After each joint a puff of air blows hot solder and flux off a raised iron tip. Design the duct that catches it and leads it back through a plate.

The datum is the duct's axis at the plate's front face. The plate is 10 thick with a 33 bore, and a screw from above clamps the duct in it. Behind, a cup slides on from 2 mm beyond the plate and needs 10 mm of round duct, 32 outside.

The iron's vertical axis is 42 ahead. Its tip waits 18 below datum and goes down another 48. The barrel is 11.4 across, and a 19.5 nut follows it down until its top is 5 above datum. The air starts 53 ahead and 16 below, rising 6 degrees. The top of a solder needle lies 49 below. The tip is at 380 °C. 400 a year.

Hot flux and solder hit this wall, so I choose 304 tube, 32 × 1.5, bent over a mandrel and polished.

A quarter bend of 42 mm radius brings the lower end down exactly round the iron's axis, and it ends 42 below datum, 7 above the needle. The iron must move through it, so the front is milled away on a slant, from 40 ahead at the bottom to 30 ahead at the top. About half the tube is left at the lower end, as a shield behind the tip. Higher up the cut lies further back, which lets the nut come down.

The jet has risen to about 10 below the axis when it reaches the plate. The floor there is 14.5 below, so the dross flies over it. The straight tail is 22 long: 10 in the plate, 2 of gap and 10 for the cup.

CAD program (CadQuery, mm):

```python
"""Dross elbow. A quarter bend that leaves the front plate and turns down behind the tip, with its front cut away."""

import cadquery as cq

ELBOW_D = 32
ELBOW_WALL = 1.5
ELBOW_R = 42
ELBOW_TAIL = 22
ELBOW_MOUTH = [(-41, -45), (-28, 19)]  # the slanted cut that opens it, as (y, z)

ring = cq.Workplane("XZ").circle(ELBOW_D / 2).circle(ELBOW_D / 2 - ELBOW_WALL)
bend = ring.revolve(90, (0, -ELBOW_R, 0), (1, -ELBOW_R, 0))
tail = (
    cq.Workplane("XZ")
    .circle(ELBOW_D / 2)
    .circle(ELBOW_D / 2 - ELBOW_WALL)
    .extrude(-ELBOW_TAIL)
)

low, high = ELBOW_MOUTH
mouth = (
    cq.Workplane("YZ")
    .polyline([low, high, (-2 * ELBOW_R, high[1]), (-2 * ELBOW_R, low[1])])
    .close()
    .extrude(ELBOW_D, both=True)
)

result = bend.union(tail).cut(mouth)
```
